Each robot finger is built on a small frame of its own, so that it can be tested and swapped as a unit; this is that frame, needed 800 times a year. Take the knuckle axis as origin, z towards the fingertip and y towards the back of the hand: the palm plate lies at y = -7.5, with holes for M2.5 screws at z = -48 and -18, and the finger's root straddles the frame with an 8.6 mm gap and turns 85° on a 2 mm pin. A linear actuator, 10.8 mm high and pushing or pulling with 70 N, is pinned at z = -56.5, y = 5.5 by an eye 2.3 mm thick and runs forward from 4 mm beyond that pin, while a tie rod 2 mm thick is pinned at z = -4.1, y = -4.4.

All three pins run crosswise, so the frame is one side profile milled from 6061 flat bar, 8 mm thick. That leaves 0.3 mm each side inside the finger's root.

A beam from y = -7.5 to -2 lies on the palm plate and joins the knuckle to the actuator's post. Its top stays 2 mm under the actuator. The two screws from below grip 5 mm of its 5.5 mm of thread.

The actuator's force closes within this piece. At the front screw its 70 N act up to 11.5 mm above the beam's middle, which gives 805 N mm. Across the screw hole the section modulus is 5.5 x 5.5² / 6 = 27.7 mm³, so about 29 MPa.

Both ends are slit 2.5 mm wide, for the actuator's eye and for the tie rod, so each pin is held on both sides. The tie rod's and actuator's pins press into 1.98 mm holes. The knuckle hole is reamed to 2.03 mm, because there the pin turns with the finger.

The part in CadQuery (millimetres):

```python
"""Finger carrier. A finger's frame: the knuckle in front, the actuator's fork behind"""

import math
import cadquery as cq

KNUCKLE_Y = 4
PLATE_Y = (-6.5, -3.5)
PIN_TIGHT = 1.98
PIN_FREE = 2.03
TONGUE_W = 8
FORK_DEPTH = 4
SLOT_W = 2.5
LUG_R = 3
ACTUATOR_PINS = 51.5
FINGER_TRAVEL = 85
CARRIER_TOP, CARRIER_SCREWS = -2, (-48, -18)
SCREW_D = 2.5


def arm_of(r, angle):
    return r * complex(math.cos(math.radians(angle)), math.sin(math.radians(angle)))


FINGER_CRANK = arm_of(7.4, 90 + FINGER_TRAVEL / 2)
FINGER_TAIL = FINGER_CRANK - ACTUATOR_PINS
FINGER_LINK = arm_of(6, -90 - FINGER_TRAVEL / 2)  # its anchor


def spot(p):
    """A point of a finger's side view, on the YZ plane."""
    return p.imag, p.real


def hull(a, r, b, s):
    """The outline round two circles (centre, radius), in a finger's side view."""
    along = (b - a) / abs(b - a)
    lean = math.degrees(math.acos((r - s) / abs(b - a)))
    right, left = along * arm_of(1, -lean), along * arm_of(1, lean)
    return (
        cq.Workplane("YZ")
        .moveTo(*spot(a + r * left))
        .threePointArc(spot(a - r * along), spot(a + r * right))
        .lineTo(*spot(b + s * right))
        .threePointArc(spot(b + s * along), spot(b + s * left))
        .close()
    )


floor, tail, anchor = PLATE_Y[1] - KNUCKLE_Y, FINGER_TAIL.real, FINGER_LINK

beam = (
    cq.Workplane("XY")
    .box(TONGUE_W, CARRIER_TOP - floor, anchor.real - tail, centered=(True, False, False))
    .translate((0, floor, tail))
)
knuckle = hull(anchor, anchor.imag - floor, 0j, LUG_R + 0.2).extrude(TONGUE_W / 2, both=True)
lug = (
    cq.Workplane("YZ")
    .center((floor + LUG_R + FINGER_TAIL.imag) / 2, tail)
    .slot2D(FINGER_TAIL.imag - floor + LUG_R, 2 * LUG_R)
    .extrude(TONGUE_W / 2, both=True)
)
carrier = (
    beam.union(knuckle)
    .union(lug)
    .edges("|X")
    .filter(lambda e: abs(e.Center().y - CARRIER_TOP) < 0.01)
    .fillet(3)
)

# fork slots
for start, end in ((tail - FORK_DEPTH, tail + FORK_DEPTH), (anchor.real - FORK_DEPTH, FORK_DEPTH)):
    carrier = carrier.cut(
        cq.Workplane("XY").box(SLOT_W, 20, end - start).translate((0, 0, (start + end) / 2))
    )

# pin holes
for pin, d in ((0j, PIN_FREE), (anchor, PIN_TIGHT), (FINGER_TAIL, PIN_TIGHT)):
    carrier = carrier.cut(
        cq.Workplane("YZ").center(*spot(pin)).circle(d / 2).extrude(TONGUE_W, both=True)
    )

# screw holes
carrier = carrier.cut(
    cq.Workplane("XZ")
    .pushPoints([(0, u) for u in CARRIER_SCREWS])
    .circle(SCREW_D / 2)
    .extrude(10, both=True)
)

result = carrier
```
